We need a cover that holds down the left swinging wheel arm of a floor robot, one per robot, 300,000 a year.
- Datum: floor plane, middle of the axle; x outward, y to the rear.
- It sits on a chassis collar at z = 35, outline x 103.5 to 146, y −78 to 39. Screw bosses at (98.5, −79), (112, 44.5), (151.5, −10).
- The collar holds the lower halves of the arm's bearings on the axis y = −60, z = 35: a 28.4 mm journal at x 103.5 to 105.5, and an 8 mm stub at x 144 to 146.
- Tyre: 70 mm across, x 107.5 to 127.5, centred at y = 0, z = 35.
- The arm's wheel end has a radius of 23 mm. It must stop level, carrying about 10 N, and again after dropping 26°.
- A lug rises from the arm at x = 137, 3 mm thick and 8 mm long, from y = −64 to −56. A spring pulls it with 10 N at z = 68.8 and needs an anchor 72 mm behind it.
- A wheel-drop switch stands at (126.5, −43), z = 65.5. A flag on the arm, x 125.5 to 127.5, y −69 to −66 and up to z = 70, needs a way through the cover to swing into it as the arm drops.
- The case above starts at z = 76.5.

One ABS moulding does all of this: upper bearing halves, both stops, spring anchor and switch post. It opens downward, so a single core forms the inside and the half bearings.

The bearings are 28.8 and 8.4 mm across, 0.2 mm clear all round. The arm drops into the collar and the hood closes over it.

The flat roof's inside lies at z = 58. The arm's end reaches 35 + 23 = 58, so the roof is the upper stop. The lug passes through a slot in the roof, and the slot's end at y = −43.4 catches the arm at 26°. Over the tyre a round fender leaves 1.3 mm.

The spring pulls all its life, and ABS creeps. On the 4 mm peg alone, 10 N × 8.8 mm over a root 4.3 mm thick gives about 11 MPa. A gusset behind the peg lowers that, and the spring's hook lies on it.

The model, in build123d:

```python
"""Left hood."""

import math
from functools import cache
from build123d import *

DRAFT, DEEP_DRAFT, WALL = 0.6, 0.55, 2
PILOT = {2.9: 2.3, 2.2: 1.75}  # thread-forming screws
CLEAR = {2.9: 3.4, 2.2: 2.6, 2.5: 2.9}
SMALL = 2.2
SEAM_Z = 73
ROOF_Z = 74.5
WHEEL_D = 70
AXLE_Z, ARM, ARM_DROP = WHEEL_D / 2, 60, 26
WELL = (103.5, -78, 146, 39)
HOOD_SCREWS, HOOD_ROOF = [(98.5, -79), (112, 44.5), (151.5, -10)], 58
ARM_X = 129.3
ARM_JOURNAL = 28.4
ARM_STUB = 8
LUG_X, LUG_HALF, SPRING_Z, SPRING_PEG_Y = 137, 4, 68.8, 18
DROP_SWITCH, DROP_SWITCH_Z = (126.5, -43), 65.5
DROP_FLAG = (-69, 46, -66, 70)  # y and z; it breaks the switch's beam from 23 of the arm's 26 degrees on
ADD = Mode.ADD
CUT = Mode.SUBTRACT
SIDE, FRONT = Plane.YZ, Plane.XZ  # sketches in (y, z) drawn along x, and in (x, z) drawn along y
FAR = 500


def polar(radius, angle, about=(0, 0)):
    return about[0] + radius * math.cos(math.radians(angle)), about[1] + radius * math.sin(math.radians(angle))


def discs(d, *centres):
    with BuildSketch() as s:
        with Locations(*(centres or [(0, 0)])):
            Circle(d / 2)
    return s.sketch


def rect(x0, y0, x1, y1, r=0):
    with BuildSketch() as s:
        with Locations(((x0 + x1) / 2, (y0 + y1) / 2)):
            RectangleRounded(abs(x1 - x0), abs(y1 - y0), r) if r else Rectangle(abs(x1 - x0), abs(y1 - y0))
    return s.sketch


def outline(*corners):
    """A polygon; a third number rounds that corner."""
    points = [c[:2] for c in corners]
    if sum(a[0] * b[1] - a[1] * b[0] for a, b in zip(points, points[1:] + points[:1])) < 0:
        points.reverse()
    with BuildSketch() as s:
        Polygon(*points, align=None)
        for x, y, r in (c for c in corners if len(c) == 3):
            fillet(s.vertices().sort_by_distance((x, y, 0))[0], r)
    return s.sketch


def hull(*circles):
    """A belt line round circles (x, y, r), given anticlockwise."""
    turn = [math.degrees(math.atan2(b[1] - a[1], b[0] - a[0]) - math.acos((a[2] - b[2]) / math.dist(a[:2], b[:2])))
            for a, b in zip(circles, circles[1:] + circles[:1])]
    with BuildSketch() as s:
        with BuildLine():
            for k, (a, b) in enumerate(zip(circles, circles[1:] + circles[:1])):
                CenterArc(a[:2], a[2], turn[k - 1], (turn[k] - turn[k - 1]) % 360)
                Line(polar(a[2], turn[k], a), polar(b[2], turn[k], b))
        make_face()
    return s.sketch


def prisms(sketches, start, end, draft=0.0, on=Plane.XY):
    """The sketches drawn out from start to end. They have their size at start; a positive draft thins them toward end."""
    start, end = (-start, -end) if on is FRONT else (start, end)
    way, solids = math.copysign(1, end - start), []
    for sketch in sketches if isinstance(sketches, list) else [sketches]:
        for face in sketch.faces():
            solid = Solid.extrude(face if face.normal_at().Z > 0 else -face, (0, 0, end - start))
            if draft:
                walls = [f for f in solid.faces() if abs(f.normal_at().Z) < 0.5]
                solid = solid.draft(walls, Plane(origin=(0, 0, 0), z_dir=(0, 0, way)), draft)
            solids.append(solid.moved(on.location * Pos(0, 0, start)))
    return solids


def pad(sketches, start, end, draft=0.0, on=Plane.XY, mode=ADD):
    add(prisms(sketches, start, end, draft, on), mode=mode)


def pocket(sketches, start, end, draft=0.0, on=Plane.XY):
    pad(sketches, start, end, draft, on, CUT)


def ribs(sketches, root, top, on=Plane.XY):
    """Ribs and posts that have the sketch's size at their top, and thicken toward the root."""
    pad(sketches, top, root, -DRAFT, on)


def holes(d, centres, start, end, on=Plane.XY, draft=0.0):
    pocket(discs(d, *centres), start, end, draft, on)


def lathed(profile, centres=((0, 0),), on=Plane.XY):
    """Solids of revolution from a profile of (radius, height)."""
    profile = [(r, -h if on is FRONT else h, *rest) for r, h, *rest in profile]
    solid = Solid.revolve(outline(*profile).faces()[0].moved(Plane.XZ.location), 360, Axis.Z)
    return [solid.moved(on.location * Pos(*c)) for c in centres]


def turned(profile, centres=((0, 0),), on=Plane.XY, mode=ADD):
    add(lathed(profile, centres, on), mode=mode)


def pilots(centres, mouth, floor, screw=2.9, on=Plane.XY):
    """Cored holes for thread-forming screws, with a lead-in."""
    way, r = math.copysign(1, mouth - floor), PILOT[screw] / 2
    taper = abs(mouth - floor) * math.tan(math.radians(DEEP_DRAFT))
    turned([(0, floor), (r - taper, floor), (r, mouth - way * 0.3), (r + 0.3, mouth), (0, mouth)], centres, on, CUT)


def bosses(centres, root, top, screw=2.9, on=Plane.XY, floor=None):
    ribs(discs(2.15 * screw, *centres), root, top, on)
    pilots(centres, top, root if floor is None else floor, screw, on)


def grown(box, by):
    return box[0] - by, box[1] - by, box[2] + by, box[3] + by


def common(first, *others):
    for other in others:
        first = (first & other).solids()[0]
    return first


def slope(angle):
    return math.tan(math.radians(angle))


PIVOT, AXLE = (-ARM, AXLE_Z), (0, AXLE_Z)


def hood_room(grow):
    """The wheel hood's inside, or that much outside it."""
    box = grown(WELL, grow - WALL)
    fender = common(prisms(rect(box[0], -45, ARM_X + 0.4 + grow, 45), AXLE_Z, ROOF_Z + 5, DRAFT)[0], prisms(discs(WHEEL_D + 2.6 + 2 * grow, AXLE), 0, FAR, 0, SIDE)[0])
    return [*prisms(rect(*box, 1 + grow), AXLE_Z, HOOD_ROOF + grow, DRAFT), fender]


def dropped(y):
    """Where an upright edge of the arm passes through the hood's roof at full drop."""
    return -ARM + (y + ARM) / math.cos(math.radians(ARM_DROP)) + (HOOD_ROOF + WALL - AXLE_Z) * slope(ARM_DROP)


@cache
def make_left_hood():
    roof = HOOD_ROOF + WALL
    with BuildPart() as p:
        add(hood_room(WALL))
        for x, y in HOOD_SCREWS:
            pad(hull((x, y, 3.6), (min(max(x, WELL[0] + 4), WELL[2] - 4), min(max(y, WELL[1] + 4), WELL[3] - 4), 3.6)), AXLE_Z, AXLE_Z + WALL)
        add(hood_room(0), mode=CUT)
        holes(CLEAR[2.9], HOOD_SCREWS, AXLE_Z, AXLE_Z + WALL)
        holes(ARM_JOURNAL + 0.4, [PIVOT], WELL[0] - 9, WELL[0] + 3, SIDE)
        holes(ARM_STUB + 0.4, [PIVOT], WELL[2] - 3, WELL[2] + 1, SIDE)
        pocket(rect(LUG_X - 2.2, -ARM - LUG_HALF - 1, LUG_X + 2.2, dropped(LUG_HALF - ARM)), HOOD_ROOF, roof)  # the slot's end catches the arm
        pocket(rect(DROP_SWITCH[0] - 1.8, DROP_FLAG[0] - 0.8, DROP_SWITCH[0] + 1.8, dropped(DROP_FLAG[2]) + 0.8), HOOD_ROOF, roof)
        ribs(discs(4, (LUG_X, SPRING_PEG_Y)), roof, SEAM_Z + 1)
        ribs(rect(LUG_X - 0.7, SPRING_PEG_Y, LUG_X + 0.7, SPRING_PEG_Y + 9), roof, SPRING_Z - 1)  # the spring's hook lies on this gusset
        bosses([DROP_SWITCH], roof, DROP_SWITCH_Z, SMALL, floor=roof - 0.4)
    return p.part


result = make_left_hood()
```
